This rail carries the front edge of a daybed's mattress deck, with open space below for a second bed. Datum: the rail's underside, 305 mm above the floor.

- Posts: flat faces 1,973 mm apart, 42 mm wide.
- At each end, M8 bolts come through the post at 35 and 85 mm up and reach 48 mm past its face. They need barrel nuts, 12 mm across and 16 long. A 10 x 40 mm dowel, half in the post, sits at 60 mm.
- A slat cleat, 24 mm high and 1,880 long, lies on the inner face, flush with the underside. Its six screws, 340 mm apart about the middle, stand 12 mm up and reach 15 mm into the rail.
- Fingers need the space below the datum. The mattress top is 194 mm above it.
- Worst load: a 1,250 N sitter at mid-span.
- On show, indoors. 2,000 a year.

With nothing allowed below it, the rail has to work as a beam over the full 1,973 mm. Beech, 120 mm deep and 25 thick, sees 1,250 x 1,973 / 4 / 60,000 = 10 MPa and sags about 5 mm. It still ends 74 mm below the mattress top, so its edge doesn't press on a sitter's legs.

The piece is a planed board with 1.5 mm rounded edges, cut square and bored in a jig. Bolt holes are 9 mm wide and 50 deep in each end, with the dowel hole between them. The nuts drop into 12 mm holes from the inner face, 35 mm from the end. These holes are 20.5 mm deep, which centres the nut on the bolt and leaves 4.5 mm of wood, so the show face stays whole. The cleat's pilot holes also stop inside the wood.

The model, in CadQuery:

```python
"""Front rail. The origin is the middle of the board, 60 mm above the datum; +y is the inner side."""

import cadquery as cq

LENGTH = 2057
EASE = 1.5  # radius on long edges
POST = 42
SPAN = LENGTH - 2 * POST
RAIL_T = 25
RAIL_H = 120
RAIL_BOLT_PITCH = 50
CLEAT_W = 45
CLEAT_H = 24
CLEAT_SCREWS = 6
CLEAT_SCREW_PITCH = 340
M8 = dict(d=8, pitch=1.25, hole=9, head=16, key=5, nut_d=12, nut_l=16)  # long rails
BOLT_DEPTH = 50
NUT_SET_IN = 35
DOWEL_D = 10
DOWEL_DEPTH = 21
PILOT = 2.8
CLEAT_SCREW_L = 60
WALL_PILOT_DEPTH = CLEAT_SCREW_L - CLEAT_W
BOTH = (-1, 1)


def row(count, pitch, middle=0):
    return [middle + (i - (count - 1) / 2) * pitch for i in range(count)]


CLEAT_SCREW_X = row(CLEAT_SCREWS, CLEAT_SCREW_PITCH)
NUT_X = row(2, SPAN - 2 * NUT_SET_IN)


def board(length, width, height):
    """A planed board along x, with eased edges."""
    return cq.Workplane("XY").box(length, width, height).edges("|X").fillet(EASE)


def bolted_ends(body, thickness, pitch, bolt):
    """A dowel between two bolts at each end; the barrel nuts go in from behind."""
    for s in BOTH:
        end_face = cq.Workplane("YZ", origin=(s * SPAN / 2, 0, 0))
        body = (
            body.copyWorkplane(end_face)
            .pushPoints([(0, z) for z in row(2, pitch)])
            .circle(bolt["hole"] / 2)
            .cutBlind(-s * BOLT_DEPTH)
            .copyWorkplane(end_face)
            .circle(DOWEL_D / 2)
            .cutBlind(-s * DOWEL_DEPTH)
        )
    return (
        body.copyWorkplane(cq.Workplane("XZ", origin=(0, thickness / 2, 0)))
        .pushPoints([(x, z) for x in NUT_X for z in row(2, pitch)])
        .circle(bolt["nut_d"] / 2)
        .cutBlind((thickness + bolt["nut_l"]) / 2)
    )


end = -1

piece = bolted_ends(board(SPAN, RAIL_T, RAIL_H), RAIL_T, RAIL_BOLT_PITCH, M8)

result = (
    piece.copyWorkplane(cq.Workplane("XZ", origin=(0, -end * RAIL_T / 2, 0)))
    .pushPoints([(x, (CLEAT_H - RAIL_H) / 2) for x in CLEAT_SCREW_X])
    .circle(PILOT / 2)
    .cutBlind(-end * WALL_PILOT_DEPTH)
)
```
